- Joins one leg of a pool robot's floating handle to the shell, and lets it swing 42° each way. The same piece serves both sides, turned half round.
- Datum: pivot axis and the arm's middle plane.
- Handle: a tongue 12 × 11 mm reaches down from 38 to 20 mm above the pivot; one 3.5 mm screw crosses it at 29 mm.
- Shell: a well 17.6 mm wide with 12.4 mm bearings in 3 mm walls at both sides. Its end walls slope at 42° and meet a pad 11.5 mm off centre.
- On one side of the robot, the arm carries a disc magnet, 12.7 × 6.35 mm, past a sensor behind a wall 25 mm inboard. It must hang below the pivot and move at least 9 mm from upright to stop.
- Load: 60 N up, or 120 N if pulled at one leg.
- Under water; must swing freely. 120,000 a year.

The load asks little, but the pivot must keep its shape and run wet, so I mould it in glass-filled PP. Two 12 mm trunnions turn in the bearings with 0.2 mm play all round. They are bored to 8.2 mm for an even wall. With 120 N on one arm, 60 N acts at most 4.6 mm out, when the arm lies against one side of the well: 276 / 133 mm³ = 2.1 MPa.

The tongue drops into a socket of 12.5 × 11.6 mm. The screw's head lies on a plain face. On the other face a boss surrounds its tip and stands out to 11.5 mm, where it is also the stop pad. Each arm thus stops the handle one way, and the turned one stops it the other way.

The inner trunnion carries a lever with the magnet 14.5 mm below the pivot, so it moves 2 × 14.5 × sin 21° = 10.4 mm. The lever's face clears the wall by 2 mm. Two barbed fingers snap over the magnet; in the second arm the pocket stays empty.

CAD program (CadQuery, mm):

```python
"""Pivot arm. The origin lies on the pivot. A lever on the inner trunnion, toward -Y, swings the magnet past the sensor behind the wall."""

import math
import cadquery as cq

DRAFT, LEAST_DRAFT = 1, 0.6
SCREW_HOLE = 3.9
LEG_Y = 89
LEG_WIDTH = 16
FOOT_Z = 160
SCREW_Z, PAD_X = 151, 11.5
PIVOT_Z = 122
TRUNNION_D = 12
TONGUE = (12, 11)
TONGUE_Z = 142
MAGNET, MAGNET_SUNK, LEVER_R, LEVER_Y, LEVER_THICK, TRUNNION_CORE = (12.7, 6.35), 0.8, 14.5, 66, 9, 8.2


def tan(degrees):
    return math.tan(math.radians(degrees))


def peg(plane, d, z0, z1, draft=DRAFT):
    """A round boss or core pin: d across at z0, narrowing toward z1 (widening, if the draft is negative)."""
    height = abs(z1 - z0)
    return cq.Solid.makeCone(d / 2, d / 2 - height * tan(draft), height, plane.toWorldCoords((0, 0, z0)), plane.zDir * (z1 - z0))


def pad(plane, length, width, z0, z1, at=(0, 0), draft=DRAFT):
    """A rib, pad or pocket: full size at z0, narrowing toward z1."""
    lean = abs(z1 - z0) * tan(draft)
    return (
        cq.Workplane(plane)
        .workplane(offset=z0)
        .center(*at)
        .rect(length, width)
        .workplane(offset=z1 - z0)
        .rect(length - 2 * lean, width - 2 * lean)
        .loft(ruled=True)
    )


def oblong(length, width, r):
    return cq.Sketch().rect(length, width).vertices().fillet(r).reset()


def arm_socket():
    return pad(cq.Plane.named("XY"), TONGUE[0] + 0.5, TONGUE[1] + 0.6, FOOT_Z - PIVOT_Z, TONGUE_Z - PIVOT_Z - 0.5, draft=0.5)


MAGNET_PLACE = cq.Plane(origin=(0, LEVER_Y - LEG_Y, -LEVER_R), xDir=(1, 0, 0), normal=(0, -1, 0))


def barb_windows():
    """Cored through the back of a pivot arm's lever, up to the barbs that hold the magnet."""
    window = pad(MAGNET_PLACE, 1.2, 4.2, -MAGNET_SUNK, -LEVER_THICK - 1, (MAGNET[0] / 2 - 0.5, 0), -LEAST_DRAFT)
    return window.mirror("YZ", union=True)


top, half, screw = FOOT_Z - PIVOT_Z, LEG_WIDTH / 2, SCREW_Z - PIVOT_Z
face = LEG_Y - LEVER_Y
back, seat, depth = face - LEVER_THICK, MAGNET[0] / 2 + 0.05, MAGNET[1] + MAGNET_SUNK
pivot_plane = cq.Plane.named("XZ")
side_plane = cq.Plane.named("YZ")
screw_plane = cq.Plane.named("YZ", (0, 0, screw))

arm = (
    cq.Workplane("XZ")
    .moveTo(half - 0.5, 0)
    .lineTo(half, top)
    .lineTo(-half, top)
    .lineTo(0.5 - half, 0)
    .threePointArc((0, 0.5 - half), (half - 0.5, 0))
    .close()
    .extrude(half, both=True)
)
lever = (
    cq.Workplane("XZ", origin=(0, -back, 0))
    .circle(TRUNNION_D / 2 + 0.3)
    .extrude(LEVER_THICK)
    .moveTo(0, -LEVER_R / 2)
    .rect(6, LEVER_R)
    .extrude(LEVER_THICK)
    .moveTo(0, -LEVER_R)
    .circle(seat + 2.2)
    .extrude(LEVER_THICK)
)
arm = arm.union(lever)
for side in (-1, 1):
    arm = arm.cut(pad(side_plane, back - half, 120, 0, side * 12, (-(back + half) / 2, 0), -LEAST_DRAFT))

# The boss round the screw's tip stops the handle; the head lies on the plain face
arm = arm.union(peg(screw_plane, 11, 7, PAD_X, draft=6)).union(peg(screw_plane, 7.4, -7, -half, draft=6))

trunnion = cq.Workplane("XZ", origin=(0, 1 - half, 0)).circle(TRUNNION_D / 2).extrude(back - half + 2)
arm = arm.union(trunnion).union(peg(pivot_plane, TRUNNION_D, -half, -half - 4.5, draft=0.5))
arm = arm.cut(peg(pivot_plane, TRUNNION_CORE, face, half + 0.5, draft=LEAST_DRAFT))
arm = arm.cut(peg(pivot_plane, TRUNNION_CORE, -half - 4.5, half - 2.5, draft=LEAST_DRAFT))

core_depth = 2 * half - 2.5
lean = core_depth * tan(DRAFT)
core = (
    cq.Workplane("XZ", origin=(0, half, 9))
    .placeSketch(
        oblong(11, 16, 1.5),
        oblong(11 - 2 * lean, 16 - 2 * lean, 1.5 - lean).moved(cq.Location((0, 0, core_depth))),
    )
    .loft(ruled=True)
    .cut(peg(pivot_plane, TRUNNION_D + 0.4, -half, half, draft=-DRAFT))
)
arm = arm.cut(core)

# Pocket for the magnet, with a barbed finger at each side
magnet_section = cq.Workplane("XY", origin=(0, -face, -LEVER_R))
pocket = (
    magnet_section
    .polyline([(0, 0), (seat + 0.3, 0), (seat, 0.5), (seat, depth), (0, depth)])
    .close()
    .revolve(360, (0, 0, 0), (0, 1, 0))
)
slits = cq.Workplane(MAGNET_PLACE).pushPoints([(0, -2.6), (0, 2.6)]).rect(20, 1.2).extrude(-depth)
reliefs = cq.Workplane(MAGNET_PLACE).pushPoints([(-seat - 3.1, 0), (seat + 3.1, 0)]).rect(4, 5).extrude(-depth)
barbs = (
    cq.Workplane("XY", origin=(0, -face, -LEVER_R))
    .polyline([(seat + 0.5, 0), (seat + 0.1, 0), (seat - 0.4, 0.5), (seat - 0.4, MAGNET_SUNK), (seat + 0.5, MAGNET_SUNK)])
    .close()
    .extrude(2, both=True)
    .mirror("YZ", union=True)
)
arm = arm.cut(pocket).cut(slits).cut(reliefs).union(barbs).cut(barb_windows())

arm = arm.cut(arm_socket())
arm = arm.cut(cq.Workplane(screw_plane).circle((SCREW_HOLE - 0.2) / 2).extrude(PAD_X, both=True))

result = arm
```
